We need a bracket to hold the foot of a transport robot's rear cover to its base plate. The cover is a 3 mm ABS shell that must show no fixings outside, and for service its foot has to come free from below. Its rim is screwed down separately, from above and under the deck.

Measure from the cover's upright inner face and the base plate's top. The plate's edge is 15 mm inboard of that face, and the plate is 6 mm thick. For each bracket it has a 5.5 mm hole for an M5 screw, 26 mm inboard of the face. The cover's lower lip lies in between: it turns inward at the foot, reaches 13 mm from the face, and its upper side is about 3 mm above the plate's top. Below about 7 mm the cover's wall slopes inward to meet this lip.

A hand pulling at the cover puts 50 N outward on each bracket, 60 mm above the plate. The robot works indoors. There are two brackets on each robot, so 200 a year.

ABS bonds well to an ABS cover, so the bracket is glued to the inner face and screwed only to the base plate. It is printed lying on its side, which makes the layers run along the load from cover to foot.

The glued face is 24 mm wide and 34 mm high. Under it the bracket is bevelled and then steps up 4 mm, so it passes over the cover's lip. The foot starts 15 mm from the cover, at the plate's edge, and ends at 35 mm.

A sloping web joins the two. The thinnest section, beside the foot, is about 6 mm: 50 N x 53 mm / 148 mm³ gives 18 MPa, about half of what ABS bears. The foot is 10 mm thick and has a 6.4 mm hole for an M5 heat-set insert, 26 mm from the cover, so the screw comes up from below and can be undone many times.

The part in FreeCAD (millimetres):

```python
"""Tail bracket. Glued to the rear cover's inner face at z = 0, it stands on the base plate at y = 0. Here y is up, and the foot reaches inward to -z."""

import FreeCAD as App
import Part
from FreeCAD import Vector

TAIL_IN = 11
COVER_DEPTH = 27
BRACKET_W, BRACKET_L, BRACKET_H, BRACKET_SCREW = 24, 46, 44, 37
LUG_T = 10
INSERT_D = 6.4


def bar(section, half):
    """A section drawn out along a cover."""
    # takes (inset, height)
    points = [Vector(-half, height, -inset) for inset, height in section]
    outline = Part.makePolygon(points + [points[0]])
    return Part.Face(outline).extrude(Vector(2 * half, 0, 0))


reach = BRACKET_L - TAIL_IN
body = bar([(0, 10), (8, 4), (COVER_DEPTH - TAIL_IN - 1, 4), (COVER_DEPTH - TAIL_IN - 1, 0), (reach, 0), (reach, LUG_T), (COVER_DEPTH - TAIL_IN, LUG_T), (5, BRACKET_H), (0, BRACKET_H)], BRACKET_W / 2)
hole = Part.makeCylinder(INSERT_D / 2, LUG_T, Vector(0, 0, TAIL_IN - BRACKET_SCREW), Vector(0, 1, 0))
bracket = body.cut(hole)

result = bracket
Part.show(result)
```
